- Needed: 100,000 a year, to close the inner side of a hair straightener's battery arm.
- Datum: x across, y from the hinge axis to the tip, z from the arms' meeting plane into this arm.
- Shell rim: z 3.5, x -14 to 20. The hump on the x 20 side runs out between y 82 and 102, where the rim narrows to x 14.
- Hinge: a 3.8 mm pivot along x at y 0, z 0. The other arm's ears start at x 3 ± 9.2 and reach 3.8 mm from the axis; this arm's start at x 3 ± 12 and reach 7.5 mm.
- Plate frame: from y 103.7, z 1 to 3.5; free behind it to y 105.5 at x ± (9 to 12). The plate runs at 210 °C from y 104.
- Cell: 18.4 mm round, axis x 6, z 8.3, y 15 to 82. Foam 1.5 mm thick goes on it. A drop throws it at the cover with 170 N.
- The other arm has a hollow to z -3.9, over x -11 to 17, y 11.4 to 87.
- Spring: 6.5 mm round, 40 N, seat at x 3, y 6.5, z 6, over a shell boss for a 2 mm screw. The boss ends at z 7.3.
- End stop: 128 N at each of x 3 ± 7, y -15, arms 14.5° apart. Under each, a shell rib ends at z 3.5.
- Two wire channels pass through at x 3 ± (4.6 to 10.9), y -13.5 to -6.9.

The front edge lies beside a 210 °C plate, which rules out ordinary housing plastics. I mould the cover in PPS with 40 % glass, 1.3 mm thick and 1.1 mm over the cell, with a straight pull.

The cell reaches 0.9 mm past the meeting plane, so the cover bulges to z -3. That leaves 0.9 mm to the other arm's hollow and squeezes the foam from 1.5 to about 1 mm.

Two hooks reach 1.5 mm behind the plate frame and hold the front against a thrown cell. One screw holds the rear. It goes through the floor of the spring's cup, so the spring presses straight onto the shell's boss.

The stops are shoulders of 2 x 2 mm, cut at half the opening angle so that they meet flat: 128 / 4 = 32 MPa. Between the wire channels only a neck 8.6 mm wide remains, and two ribs stiffen it.

The model, in FreeCAD:

```python
"""Cell cover. It is drawn to the brief's datum and mirrored at the end, so in the finished solid z runs the other way: this arm lies at negative z."""

import math
import FreeCAD as App
import Part
from FreeCAD import Vector

OPEN = 14.5  # degrees between the arms at rest
DRAFT = 0.6
GAP = 0.2  # between mouldings
REAR = -17.5
RIM = 3.5
HALF, FAR = 14, 20  # half width at the tip; the hump's side of the handle
MID = (FAR - HALF) / 2
WALL = 1.6
HUMP_END = 102
RAMP = 20
CAP_R = 7.5
SPRING_Y = 6.5
SPRING_D = 6.5
SEAT_Z = 6
PLATE_L = 75
PLATE_Y = 141.5
FRAME_HALF = 13.2
FRAME_Z = 1
FRAME_REAR = PLATE_Y - PLATE_L / 2 - 0.3
COVER_T, COVER_YS = 1.3, (CAP_R + 0.3, 99)
FACE_Z = RIM - COVER_T
BULGE_X, BULGE_Y, BULGE_TOP, BULGE_R = (-11.5, 17.5), (11, 87.5), -3, 3.5
BULGE_T = 1.1
TONGUE_HALF, STOP_X, STOP_W, STOP_YS, HOOK_IN = 8.9, 7, 2, (-16, -14), 1.6
NECK_HALF, NECK_YS = 4.3, (-13.8, -4)  # the wires pass on both sides of it, behind the pivot
CLEAR_D = 2.3
RIB = 1.1


def ease(t):
    t = min(max(t, 0), 1)
    return t * t * (3 - 2 * t)


def swell(y):
    """How much of the hump stands at y."""
    return ease((HUMP_END - y) / RAMP)


def wedge(x, y, z0, z1, size0, size1):
    """A block centred on x, y that goes from size0 (w, l) at z0 to size1 at z1."""
    (a0, b0), (a1, b1) = [(w / 2, l / 2) for w, l in (size0, size1)]
    block = Part.makeWedge(-a0, 0, -b0, -b1, -a1, a0, abs(z1 - z0), b0, b1, a1)
    # a wedge narrows along its own y
    turn = App.Rotation(Vector(1, 0, 0), 90 if z1 > z0 else -90)
    block.Placement = App.Placement(Vector(x, y, z0), turn)
    return block


def rib(x, y, w, l, z0, z1):
    """A block of w x l at its free end z0, which grows by its draft toward z1."""
    h = abs(z1 - z0)
    grow = 2 * h * math.tan(math.radians(DRAFT))
    return wedge(x, y, z0, z1, (w, l), (w + grow, l + grow))


def post(x, y, d, z0, z1=20, draft=DRAFT):
    """A round post of d at its free end z0, which grows by its draft toward z1."""
    h = abs(z1 - z0)
    return Part.makeCone(
        d / 2,
        d / 2 + h * math.tan(math.radians(draft)),
        h,
        Vector(x, y, z0),
        Vector(0, 0, z1 - z0),
    )


def sheet(x, y, w, l, r):
    """A piece of w x l in the cover's thickness, with its corners rounded."""
    box = Part.makeBox(w, l, COVER_T, Vector(x - w / 2, y - l / 2, FACE_Z))
    upright = [e for e in box.Edges if abs(e.tangentAt(e.FirstParameter).z) > 0.9]
    return box.makeFillet(r, upright)


def mound(inset, z0, z1, taper, edge):
    """The form of the bulge over the cell, from z0 to its top at z1."""
    x, y = sum(BULGE_X) / 2, sum(BULGE_Y) / 2
    w = BULGE_X[1] - BULGE_X[0] - 2 * inset
    l = BULGE_Y[1] - BULGE_Y[0] - 2 * inset
    r = 5 - inset
    h = z0 - z1
    lean = h * math.tan(math.radians(taper))
    across = wedge(x, y, z0, z1, (w, l - 2 * r), (w - 2 * lean, l - 2 * r))
    along = wedge(x, y, z0, z1, (w - 2 * r, l), (w - 2 * r, l - 2 * lean))
    corners = []
    for i, (sx, sy) in enumerate([(1, 1), (-1, 1), (-1, -1), (1, -1)]):
        centre = Vector(x + sx * (w / 2 - r), y + sy * (l / 2 - r), z1)
        corner = Part.makeCone(r - lean, r, h, centre, Vector(0, 0, 1), 90)
        corner.rotate(centre, Vector(0, 0, 1), 90 * i)
        corners.append(corner)
    form = across.multiFuse([along] + corners).removeSplitter()
    return form.makeFillet(edge, [e for e in form.Edges if e.CenterOfMass.z < z1 + 0.01])


def cover(raised, hollow):
    """An inner cover: it lies on the rim, hooks behind the plate frame, and is screwed down through the spring's cup."""
    back, step = COVER_YS
    front, tail = FRAME_REAR - 0.1, REAR + 0.6
    flank = [
        Vector(HALF + (FAR - HALF) * swell(y), y, FACE_Z)
        for y in (HUMP_END - RAMP, 86, 90, 94, step)
    ]
    tongue = sheet(MID, (tail + back + 5) / 2, 2 * TONGUE_HALF, back + 5 - tail, 3)
    necks = [
        sheet(MID + side * (NECK_HALF + 3), sum(NECK_YS) / 2, 6, NECK_YS[1] - NECK_YS[0], 1)
        for side in (-1, 1)
    ]
    curve = Part.BSplineCurve()
    curve.interpolate(flank)
    corners = [
        (FRAME_HALF, step),
        (FRAME_HALF, front),
        (-FRAME_HALF, front),
        (-FRAME_HALF, step),
        (-HALF, step),
        (-HALF, back),
        (FAR, back),
    ]
    sides = Part.makePolygon([flank[-1]] + [Vector(x, y, FACE_Z) for x, y in corners] + [flank[0]])
    outline = Part.Wire([curve.toShape()] + sides.Edges)
    body = Part.Face(outline).extrude(Vector(0, 0, COVER_T))
    body = body.fuse(tongue)
    for neck in necks:
        body = body.cut(neck)
    body = body.removeSplitter()
    long_edges = [e for e in body.Edges if e.Length > 60 and e.CenterOfMass.z < FACE_Z + 0.01]
    body = body.makeFillet(0.6, long_edges)
    body = body.fuse(raised).removeSplitter().cut(hollow)
    body = body.fuse(rib(0, front - 0.6, 2 * FRAME_HALF - 0.1, 1.15, FRAME_Z, FACE_Z))  # closes the frame behind the plate
    for x in (-HALF + WALL + 0.8, FAR - WALL - 0.8):  # lips inside the shell's walls
        body = body.fuse(rib(x, 47, RIB, 66, RIM + 1.3, RIM))
    for side in (-1, 1):
        body = body.fuse(rib(side * 10.5, front + HOOK_IN - 2.5, 2.2, 5, RIM + 1.2, RIM))
    body = body.fuse(post(MID, SPRING_Y, SPRING_D + 3, SEAT_Z + COVER_T, RIM, 9)).removeSplitter()
    body = body.cut(post(MID, SPRING_Y, SPRING_D + 0.4, SEAT_Z, FACE_Z, 9))
    body = body.cut(post(MID, SPRING_Y, CLEAR_D, SEAT_Z))
    # the two covers' shoulders meet when the arms are open, right over the shells' ribs
    shoulder = [(y, -y * math.tan(math.radians(OPEN / 2))) for y in STOP_YS] + [(y, FACE_Z) for y in STOP_YS[::-1]]
    for side in (-1, 1):
        x = MID + side * STOP_X - STOP_W / 2
        profile = Part.makePolygon([Vector(x, y, z) for y, z in shoulder + shoulder[:1]])
        body = body.fuse(Part.Face(profile).extrude(Vector(STOP_W, 0, 0)))
    return body


body = cover(
    mound(0, FACE_Z, BULGE_TOP, 12, BULGE_R),
    mound(BULGE_T - 0.25, RIM, BULGE_TOP + BULGE_T, 12, BULGE_R - BULGE_T),
)
for side in (-1, 1):  # stiffen the neck
    body = body.fuse(rib(MID + side * 2.6, STOP_YS[1] / 2 + 1, RIB, 3 - STOP_YS[1], RIM + 2, RIM))
# and the bar between its shoulders
body = body.fuse(rib(MID, STOP_YS[1] - RIB / 2, 2 * (STOP_X - GAP) - STOP_W, RIB, RIM + 2, RIM))

result = body.removeSplitter().mirror(Vector(0, 0, 0), Vector(0, 0, 1))
Part.show(result)
```
